- Cover for the battery bay in the nose of a small camera aircraft; opened by hand at every battery change. 10,000 a year.
- Datum: x forward from the wing's leading edge, y left, z up from the ground.
- The pod's opening, seen from the side, runs through (x 21, z 144), (48.5, 138), (78.5, 123.8) and (141.5, 125), then rises at both ends. The cover continues the pod's outer skin.
- At the rear a fixed deck carries a stop button, 11.5 × 17 mm at x 11.5. The deck's edge tapers round it as far as x 21.5.
- The pod holds a magnet 6 mm across, facing up at x 129, y 0, z 124, and has a fingernail notch under each front corner.
- Keep clear: a compass module centred at x 48, top at z 154; the battery's upper corner at x 88, z 146.
- Air at 25 m/s sucks on it with about 4 N. Sun, 0 to 40 °C.

The cover has to stay on against 4 N yet open with a fingernail, so it hooks at the rear and is held by magnet at the front.

It is a 1.5 mm ABS shell, injection moulded, with a 0.5 mm gap to the opening. Two tongues at y ±13 reach about 5 mm under the fixed deck. They carry about 1.5 N of the suction, which leaves about 2.5 N for one pair of magnets. The hatch's own magnet, 6 × 3 mm, sits in a 9 mm cup at x 129. That is about 85 mm from the compass. With magnets of 1.2 T remanence the closed pair still adds about 30 µT there, against 25 to 65 µT from the earth. This is steady and can be calibrated out, but only with the hatch shut.

Four small ribs reach below the rim, just inside the opening's edge, and stop the cover sliding sideways. The rear edge is notched round the button, so the button stays usable and need not come off with the hatch.

The mould parts along the rim. The tongues' backs lie on the same parting, so they need no slide.

CAD program (CadQuery, mm):

```python
"""Hatch."""

import math
import cadquery as cq

THIN = 1.5  # wall of the pod and the hatch, and width of the tongues
DRAFT = 1
SEAM = 0.5  # gap round the hatch
GLUE = 0.1  # bond line round the magnet
POD_ROWS = [  # x, top z, deck y, deck z, shoulder y, shoulder z, waist y, waist z, belly y, belly z
    (-208, 158, 4, 157, 7, 143, 6.5, 70, 5.5, 44.5), (-185, 161, 8, 160, 15.5, 143, 13.5, 70, 11, 44), (-160, 166, 11, 165, 24, 143, 20.5, 72, 13, 44),
    (-130, 169, 13, 168, 31, 143, 27, 76, 14, 50), (-100, 170, 14, 169, 34.5, 143, 31, 76, 15, 53), (-60, 170, 14, 169, 37, 143.5, 33.5, 77, 16, 53.5),
    (-3, 170, 16, 169, 38.5, 143.5, 35, 78, 17, 54.5), (25, 166.5, 19, 165.5, 39.5, 137, 35.5, 79, 18, 56), (55, 160.5, 23, 159, 40, 128, 36, 79, 19, 58.5),
    (90, 149.5, 29, 148, 40, 118, 35, 91, 20, 68.5), (126, 136.5, 33, 135, 39.5, 119, 33, 94, 18, 75.5), (146, 129, 35, 127.7, 39.5, 119.5, 27, 92, 14, 78.5),
    (164, 122.5, 35, 121.3, 39, 115, 18, 92, 9, 82)]
POD_ROUNDING = (0.42, 0.2, 0.22, 0.4)  # share of the neighbouring facets that each corner takes
BELLY_RISE = 0.07
HATCH = [(6, 182), (21, 144, 4), (48.5, 138, 25), (78.5, 123.8, 12), (141.5, 125, 4), (164, 182)]
HATCH_HALF = 37.5  # a land at its widest edge
HATCH_NOTCH = [(0, -26), (21.5, -9.5, 2), (21.5, 9.5, 2), (0, 26)]
HATCH_TABS, HATCH_TAB = [(62, 35, 127.5), (118, 35.4, 121)], (1.3, 6)  # x, outer y and lower z of the ribs that locate it
HATCH_TONGUE, HATCH_TONGUE_Y = [(31, 164), (22, 161), (12, 162), (12, 164.4), (14, 165.2)], 13  # two hook under the deck
MAGNET_X, MAGNET_Z, MAGNET_D, MAGNET_H, CUP_D = 129, 124, 6, 3, 9  # one pair holds the hatch's nose, far from the compass
BUTTON_AT = (11.5, 0, 168.8)


def tan(degrees):
    return math.tan(math.radians(degrees))


def steps(first, last, count):
    return [first + (last - first) * k / (count - 1) for k in range(count)]


def blend(rows, at):
    """The row whose first size is at, on smooth curves through the given rows."""
    rates = [[(v - u) / (b[0] - a[0]) for u, v in zip(a, b)] for a, b in zip(rows, rows[1:])]
    slopes = [rates[0], *([2 * p * q / (p + q) if p * q > 0 else 0 for p, q in zip(a, b)] for a, b in zip(rates, rates[1:])), rates[-1]]
    k = min(max(sum(row[0] <= at for row in rows) - 1, 0), len(rows) - 2)
    h = rows[k + 1][0] - rows[k][0]
    t = (at - rows[k][0]) / h
    return [(1 + 2 * t) * (1 - t) ** 2 * a + t * (1 - t) ** 2 * h * p + t * t * (3 - 2 * t) * b + t * t * (t - 1) * h * q
            for a, b, p, q in zip(rows[k], rows[k + 1], slopes[k], slopes[k + 1])]


def grown(corners, by):
    """The outline of corners (u, v) or (u, v, radius), moved outward."""
    points = [cq.Vector(*c[:2]) for c in corners]
    turn = math.copysign(1, sum(a.cross(b).z for a, b in zip(points, points[1:] + points[:1])))
    out = []
    for k, (point, corner) in enumerate(zip(points, corners)):
        before, after = (point - points[k - 1]).normalized(), (points[(k + 1) % len(points)] - point).normalized()
        moved = point + (before + after).cross(cq.Vector(0, 0, turn)) * (by / (1 + before.dot(after)))
        radius = [max(r + by * turn * math.copysign(1, before.cross(after).z), 0.3) for r in corner[2:]]
        out.append((moved.x, moved.y, *radius))
    return out


def outline(corners, plane, offset):
    """A closed wire through corners (u, v) or (u, v, radius), at an offset from the plane."""
    points = [cq.Vector(*c[:2]) for c in corners]
    path = cq.Workplane(plane).workplane(offset=offset)
    for k, (point, corner) in enumerate(zip(points, corners)):
        back, on = (points[k - 1] - point).normalized(), (points[(k + 1) % len(points)] - point).normalized()
        radius, half = sum(corner[2:]), back.getAngle(on) / 2
        reach = radius / math.tan(half)
        start, end = point + back * reach, point + on * reach
        path = path.lineTo(start.x, start.y) if k else path.moveTo(start.x, start.y)
        if radius:
            middle = point + (back + on).normalized() * (radius / math.sin(half) - radius)
            path = path.threePointArc((middle.x, middle.y), (end.x, end.y))
    return path.close().val()


def oblong(length, width, at=(0, 0)):
    """The corners of a rectangle."""
    return [(at[0] + u * length / 2, at[1] + v * width / 2) for u, v in ((-1, -1), (1, -1), (1, 1), (-1, 1))]


def prism(corners, first, last, draft=DRAFT, plane="XY", true_at=None):
    """The outline drawn along the plane's normal from first to last, narrowing that way by the draft; it has its true size at first or true_at."""
    true_at = first if true_at is None else true_at
    lean = tan(draft) * math.copysign(1, last - first)
    sections = [outline(grown(corners, (true_at - h) * lean), plane, h) for h in (first, last)]
    return cq.Workplane(obj=cq.Solid.makeLoft(sections, True))


def across(corners, first, last, draft=DRAFT, true_at=None):
    """A prism of corners (x, z) along y."""
    return prism(corners, -first, -last, draft, "XZ", None if true_at is None else -true_at)


def peg(d, first, last, at=(0, 0), draft=0.6):
    """A round boss or core pin along z, d across at first and widening toward last."""
    profile = [(0, first), (d / 2, first), (d / 2 + abs(last - first) * tan(draft), last), (0, last)]
    return cq.Workplane("XZ", origin=(*at, 0)).polyline(profile).close().revolve(360, (0, 0, 0), (0, 1, 0))


def pod_section(x, inset):
    """The left half of the pod's section: a deck, a flank, a side and a belly, with rounded corners."""
    _, top, deck_y, deck_z, shoulder_y, shoulder_z, waist_y, waist_z, belly_y, belly = blend(POD_ROWS, x)
    corners = [(deck_y, deck_z), (shoulder_y, shoulder_z), (waist_y, waist_z), (belly_y, belly + BELLY_RISE * belly_y)]
    ring = [cq.Vector(x, y, z) for y, z in grown([(0, top), *corners, (0, belly), *[(-y, z) for y, z in corners[::-1]]], -inset)[:6]]
    poles = [ring[0], *(p for k, f in enumerate(POD_ROUNDING, 1)
                        for p in (ring[k] + (ring[k - 1] - ring[k]) * f, ring[k], ring[k] + (ring[k + 1] - ring[k]) * f)), ring[-1]]
    points = [poles[0], *((a + b * 4 + c) * (1 / 6) for a, b, c in zip(poles, poles[1:], poles[2:])), poles[-1]]
    skin = cq.Edge.makeSpline(points, tangents=[poles[1] - poles[0], poles[-1] - poles[-2]], parameters=list(range(len(points))), scale=False)
    return cq.Wire.assembleEdges([skin, cq.Edge.makeLine(points[-1], points[0])])


def pod_loft(inset):
    return cq.Workplane(obj=cq.Solid.makeLoft([pod_section(x, inset) for x in steps(POD_ROWS[0][0], POD_ROWS[-1][0], 32)]))


def hatch_space(gap, reach=45):
    """The left half of the hatch's opening, less the gap."""
    return across(grown(HATCH, -gap), reach, -1, true_at=35).cut(prism(grown(HATCH_NOTCH, gap), 155, 185, 3, true_at=166))


def magnet_seat(way):
    """The pocket for a magnet; way is 1 for the upper one."""
    return peg(MAGNET_D + 2 * GLUE, MAGNET_Z + way * MAGNET_H, MAGNET_Z - way, (MAGNET_X, 0), 0)


def over_tongue():
    """The room for the deck above the hatch's left tongue."""
    (root, _), *_, (tip, low), (back, high) = HATCH_TONGUE
    room = [(tip - 1, low - 0.4), (back, high), (root, high), (root, 180), (tip - 1, 180)]
    return across(room, HATCH_TONGUE_Y - THIN, HATCH_TONGUE_Y + THIN, 0).cut(hatch_space(SEAM))


def hatch_fittings():
    """The left half of the hatch's magnet cup, locating ribs and tongues."""
    cup = peg(CUP_D, MAGNET_Z, 175, (MAGNET_X, 0)).cut(magnet_seat(1)).cut(peg(MAGNET_D - 1.5, 175, MAGNET_Z, (MAGNET_X, 0)))
    ribs = [prism(oblong(*HATCH_TAB, at=(x, y - HATCH_TAB[1] / 2)), 170, z, 0.5, true_at=z) for x, y, z in HATCH_TABS]
    tongue = (
        across([*HATCH_TONGUE, (HATCH_TONGUE[-1][0], 170)], 0, 30, 0)
        .intersect(prism(oblong(50, THIN, at=(BUTTON_AT[0], HATCH_TONGUE_Y)), 171, 155, 0.5))
        .cut(over_tongue())
    )
    pod = pod_loft(THIN / 2)
    return [shape.intersect(pod) for shape in (cup, *ribs, tongue)]


def make_hatch():
    hatch = pod_loft(0).intersect(hatch_space(SEAM)).cut(pod_loft(THIN))
    for fitting in hatch_fittings():
        hatch = hatch.union(fitting)
    beyond = cq.Workplane("XZ", origin=(0, HATCH_HALF, 0)).rect(400, 400).extrude(-10)
    return hatch.cut(beyond).mirror("XZ", union=True)


result = make_hatch()
```
